Every robot we build, 300 a year, must show its type, serial number and electrical ratings on a plate that stays readable for the machine's life. It goes on the flat, powder-coated side wall of the connector box, where a field 150 mm high and 65 mm wide is free. The wall may not be drilled, because the box is sealed against splash water; the plate meets dust, cleaning cloths and the occasional gloved hand, and carries no load.

With drilling ruled out, the plate is glued on and needs no holes. It is a plain blank of 62 × 32 mm, which fits the 65 mm field and leaves space for several lines of text.

Aluminium 5052-H32 doesn't rust at its cut edges, and anodising gives it a hard surface that stands wiping. At 0.8 mm it lies flat and offers little edge to catch on. The corners have a 3 mm radius, because a sharp corner is where a glued plate starts to lift and where a glove snags.

Laser cutting suits a few hundred blanks a year without a punching tool. Tumbling takes off the burr before anodising, so the back lies flat on the adhesive.

A bare blank would show none of what the plate must. The type, serial number and electrical ratings are therefore laser-marked into the anodised face before the plate is glued on; ink printed on top could wear off under the cleaning cloths. Each plate then belongs to one robot, and its serial number is checked against that robot's before gluing. The marking doesn't change the plate's shape, so the model shows only the blank.

The model, in CadQuery:

```python
"""Rating plate."""

import cadquery as cq

RATING_PLATE = (62, 32, 0.8)  # type, serial number and ratings are laser-marked into the anodised face before gluing
CORNER = 3

wide, high, thick = RATING_PLATE

result = (
    cq.Workplane("XY")
    .box(wide, high, thick, centered=(True, True, False))
    .edges("|Z")
    .fillet(CORNER)
)
```
